In a bench centrifuge's rotor, this body holds two sealed PCR plates, 127.76 x 85.48 mm, 16 to 21 mm high and up to 50 g, on their short edges with the wells outward; at 3,000 rpm each pulls with about 260 N, its centre at radius 52 mm. The top face carries a disc 9 mm high on screws at (±20, ±56) and leaf springs screwed at (±24.5, 0), and the plates must stand far enough above the disc to grip. Below that face, the spindle's cone widens from 12 to 16 mm between 22 and 26 mm, a 3 x 22 mm cross pin drives at 29 mm and a 57 mm motor begins at 79 mm; the knob has 10 mm of thread, the guard leaves radius 84 and depth 112 mm, and the rotor sways by 4 mm. It lifts out for washing; 3,000 a year.

The plates pull hard on their outer walls, so the body is moulded in glass-filled nylon, which bears about 100 MPa. Plate and wall together press with about 0.059 N/mm². Over the 88 mm span, a 3.5 mm wall sees 0.059 x 88² / (2 x 3.5²) = 19 MPa with stiff ends, or 28 MPa with free ones. The end walls run from one chamber to the other, so the two pulls cancel within the part.

Each chamber is 103 mm deep, which leaves 15.8 mm of plate above the disc. At the floor it is 86.4 mm wide, 0.46 mm a side more than the plate. The corners reach radius 78 mm and clear the guard at full sway. The middle is hollow, and the motor stands 27.5 mm up inside it.

Ramps of 45° lead the cross pin into its notch. On their crests the rotor stands 11 mm high, beyond the knob's 10 mm of thread, so it cannot be clamped off its seat. Feeding round the bore packs both sides alike, which helps balance.

The part in CadQuery (millimetres):

```python
"""Rotor body."""

import math
import cadquery as cq

WALL = 3
DRAFT = 0.6
PIVOT_D = 3
SPINDLE_Z = 92
SPINDLE_D = 16
PILOT_D = 12
CONE = (48, 52)
CROSS_PIN = 22
CROSS_PIN_Z = 45
DISC_Z = 175
DISC_H = 9
CHAMBER_X, CHAMBER_W, CHAMBER_DEPTH, CHAMBER_WALL, CHAMBER_DRAFT = (35.3, 61), 88.2, 103, 3.5, 0.5  # 86.4 wide at the floor
BRIM_R = 76
HUB_RAMP = 8.3
DISC_SCREWS, RETAINER_SCREW_X = (40, 112), 24.5
BODY_Z = DISC_Z - DISC_H
PILOT, CLEAR, BOSS = 2.3, 3.2, 6.4


def tan(degrees):
    return math.tan(math.radians(degrees))


def post(d, root, tip, draft=DRAFT):
    """A round post or core pin along z, d across at its tip and wider toward its root."""
    length = abs(tip - root)
    cone = cq.Solid.makeCone(d / 2 + length * tan(draft), d / 2, length, cq.Vector(0, 0, root), cq.Vector(0, 0, tip - root))
    return cq.Workplane(obj=cone)


def rib(x0, x1, y0, y1, root, tip, draft=DRAFT):
    """A rib along z, of these sizes at its tip and wider toward its root."""
    grow = 2 * abs(tip - root) * tan(draft)
    return (
        cq.Workplane("XY", origin=((x0 + x1) / 2, (y0 + y1) / 2, root))
        .rect(abs(x1 - x0) + grow, abs(y1 - y0) + grow)
        .workplane(offset=tip - root)
        .rect(abs(x1 - x0), abs(y1 - y0))
        .loft(ruled=True)
    )


def rounded(width, height, radius):
    """A rectangle with round corners."""
    return cq.Sketch().rect(width, height).vertices().fillet(radius)


def chambers():
    """The rooms for the two plates, from the rotor body's top."""
    return (
        cq.Workplane("XY", origin=(sum(CHAMBER_X) / 2, 0, 0))
        .placeSketch(rounded(CHAMBER_X[1] - CHAMBER_X[0], CHAMBER_W, 1.6))
        .extrude(-CHAMBER_DEPTH, taper=CHAMBER_DRAFT)
        .mirror("YZ", union=True)
    )


# Built from its top: both chambers, tied by their end walls, and the hub
half_x, half_y, deep = CHAMBER_X[1] + CHAMBER_WALL, CHAMBER_W / 2 + CHAMBER_WALL, CHAMBER_DEPTH + CHAMBER_WALL
well_x, foot = CHAMBER_X[0] - 2.8, SPINDLE_Z - BODY_Z
notch, mouth = PIVOT_D / 2 + 0.1, foot + CROSS_PIN_Z - 1.2
hub_end = mouth - HUB_RAMP
body = (
    cq.Workplane("XY")
    .placeSketch(rounded(2 * half_x, 2 * half_y, 2 + CHAMBER_WALL))
    .extrude(-deep, taper=CHAMBER_DRAFT)
)

# brims that stiffen the outer walls, and ears for the disc
brims = (
    cq.Workplane("XY")
    .circle(BRIM_R)
    .extrude(-WALL)
    .intersect(cq.Workplane("XY").rect(2 * BRIM_R, CHAMBER_W - 4).extrude(-WALL))
)
ears = cq.Workplane("XY").placeSketch(rounded(DISC_SCREWS[0] + 12, DISC_SCREWS[1] + 12, 6)).extrude(-WALL)
body = body.union(brims).union(ears).cut(chambers())
body = (
    body.faces(">Z")
    .edges(cq.selectors.BoxSelector((2 - half_x, 2 - half_y, -1), (half_x - 2, half_y - 2, 1), boundingbox=True))
    .chamfer(1.4)
)

# hollow over the motor
hollow = (
    cq.Workplane("XY", origin=(0, 0, -deep))
    .placeSketch(rounded(2 * well_x + 2, CHAMBER_W + 1, 2))
    .extrude(deep - WALL, taper=CHAMBER_DRAFT)
)
body = (
    body.cut(hollow)
    .union(post(SPINDLE_D + 4.4, -1, hub_end, 0.5))
    .union(rib(-well_x - 1, well_x + 1, -1, 1, -1, -22))
    .union(rib(-1, 1, 2 - half_y, half_y - 2, -1, -22))
)

# seat on the spindle's cone
seat = (
    cq.Workplane("XZ")
    .polyline([
        (0, 0),
        (0, hub_end),
        (SPINDLE_D / 2 + 0.3, hub_end),
        (SPINDLE_D / 2 + 0.2, foot + CONE[0] - 0.4),
        (PILOT_D / 2 + 0.4, foot + CONE[1] - 0.8),
        (PILOT_D / 2 + 0.08, 0),
    ])
    .close()
    .revolve(360, (0, 0, 0), (0, 1, 0))
)
body = body.cut(seat)

# Ramps lead the cross pin into its notch. On their crests the rotor stands so high that the knob finds no thread
ramp = [(notch + HUB_RAMP, hub_end), (notch + 0.05, mouth), (notch, mouth + 3.4)]
ramps = (
    cq.Workplane("YZ")
    .polyline(ramp + [(-y, z) for y, z in reversed(ramp)])
    .close()
    .extrude(CROSS_PIN / 2 + 1, both=True)
)
body = body.cut(ramps)

for x in (-RETAINER_SCREW_X, RETAINER_SCREW_X):
    body = body.union(post(BOSS, -1, -10).translate((x, 0, 0)))
    body = body.cut(post(PILOT + 0.1, 0, -8, 0.3).translate((x, 0, 0)))

body = body.cut(cq.Workplane("XY").rarray(*DISC_SCREWS, 2, 2).circle(CLEAR / 2).extrude(-WALL))

result = body
```
